- Covers a round robot's waist between bumper skirt and doors. Heights are from the floor, azimuths from the front.
- Skirt ends at 227; doors begin at 301.5, with an outside radius of 213.
- Lidar, 160 ahead of the axis, looks out between 227 and 257 over at least 200 degrees.
- Four lugs with M4 nuts, outer faces at radius 209.8: azimuth ±67.5 at height 279, ±122 at 238.
- White shells, inside radius 213.1, lie over the ring and share its screws. Behind azimuth ±116 they hide everything above 210.
- Door cranks turn about axes at radius 204.5, azimuth ±57.3, from height 294.6 up. They reach 5.4 outward; shut, they lie along the cover, with the centre of their rounded end at azimuth 64.
- Visible, indoors. 150 a year.

One curvature and 150 a year suit flat ABS sheet: 3 mm thick, cut on a router, bent hot over a drum and painted. A laser would char the edges and give off hydrogen cyanide. No forming tool is needed.

The ring spans radii 210 to 213, flush with the doors, and heights 227 to 298.5, which leaves a 3 mm slot under them. It runs to azimuth ±130, past the last screws and well under the shells.

Between ±72 degrees everything below 257 is cut away. Seen from the lidar, the opening's ends lie 115 degrees to each side, so it looks out over 230 degrees.

The cranks would pass the plain inner face by 0.1 mm. A scallop 1.2 mm deep, routed from 293.4 to the top edge and following the shut crank to azimuth 64, raises that to 1.3 mm. It leaves 1.8 mm of wall, and nothing shows outside. Four 4.5 mm holes take the shared screws.

CAD program (build123d, mm):

```python
"""Waist ring."""

import math
from build123d import *

BODY_R = 213
WALL = 3
INNER_R = BODY_R - WALL
WAIST_SCREWS = [(67.5, 279), (122, 238)]
SKIRT_TOP = 227
WAIST_Z = 257
RING_TOP = 298.5
RING_AZ = 130
GAP_AZ = 72
PIVOT_AZ = 57.3
CRANK_Z = 294.6
SCALLOP_D, SCALLOP_DEEP, SCALLOP_TO = 16, 1.2, 64  # room for each crank and its set screw in the ring's inner face, from the hinge to this azimuth
SCALLOP_R, SCALLOP_Z = INNER_R + SCALLOP_DEEP - SCALLOP_D / 2, CRANK_Z - SCALLOP_DEEP
CLEAR = {3: 3.4, 4: 4.5, 5: 5.5, 6: 6.6, 8: 9, 12: 13}
SIDES = (1, -1)


def sin(a):
    return math.sin(math.radians(a))


def cos(a):
    return math.cos(math.radians(a))


def polar(r, az, z=0):
    return Vector(r * sin(az), r * cos(az), z)


def facing(at, way, x=None):
    """A place whose z points this way."""
    return Location(Plane(origin=at, z_dir=way, x_dir=x))


def radial(r, az, z, out=1):
    return facing(polar(r, az, z), polar(out, az), polar(1, az + 90))


def sector(r0, r1, az0, az1):
    """Part of a ring about the body's axis."""
    with BuildSketch() as ring:
        with BuildLine():
            for r in (r0, r1):
                ThreePointArc(*[polar(r, az) for az in (az0, (az0 + az1) / 2, az1)])
            for az in (az0, az1):
                Line(polar(r0, az), polar(r1, az))
        make_face()
    return ring.sketch


def scallops():
    """The plan of both cranks' room in a cover's inner face."""
    with BuildSketch() as plan:
        with BuildLine() as path:
            CenterArc((0, 0), SCALLOP_R, 90 - SCALLOP_TO, SCALLOP_TO - PIVOT_AZ)
        SlotArc(path.edge(), SCALLOP_D)
        mirror(about=Plane.YZ)
    return plan.sketch


plan = sector(INNER_R, BODY_R, -RING_AZ, RING_AZ)
gap, room = sector(INNER_R - 5, BODY_R + 5, -GAP_AZ, GAP_AZ), scallops()
with BuildPart() as ring:
    with BuildSketch(Plane.XY.offset(SKIRT_TOP)):
        add(plan)
    extrude(amount=RING_TOP - SKIRT_TOP)
    with BuildSketch(Plane.XY.offset(WAIST_Z)):  # the lidar looks out here
        add(gap)
    extrude(amount=-WAIST_Z, mode=Mode.SUBTRACT)
    with BuildSketch(Plane.XY.offset(SCALLOP_Z)):
        add(room)
    extrude(amount=RING_TOP - SCALLOP_Z, mode=Mode.SUBTRACT)
    with Locations(*[radial(BODY_R, s * az, z) for az, z in WAIST_SCREWS for s in SIDES]):
        Hole(CLEAR[4] / 2, 2 * WALL)

result = ring.part
```
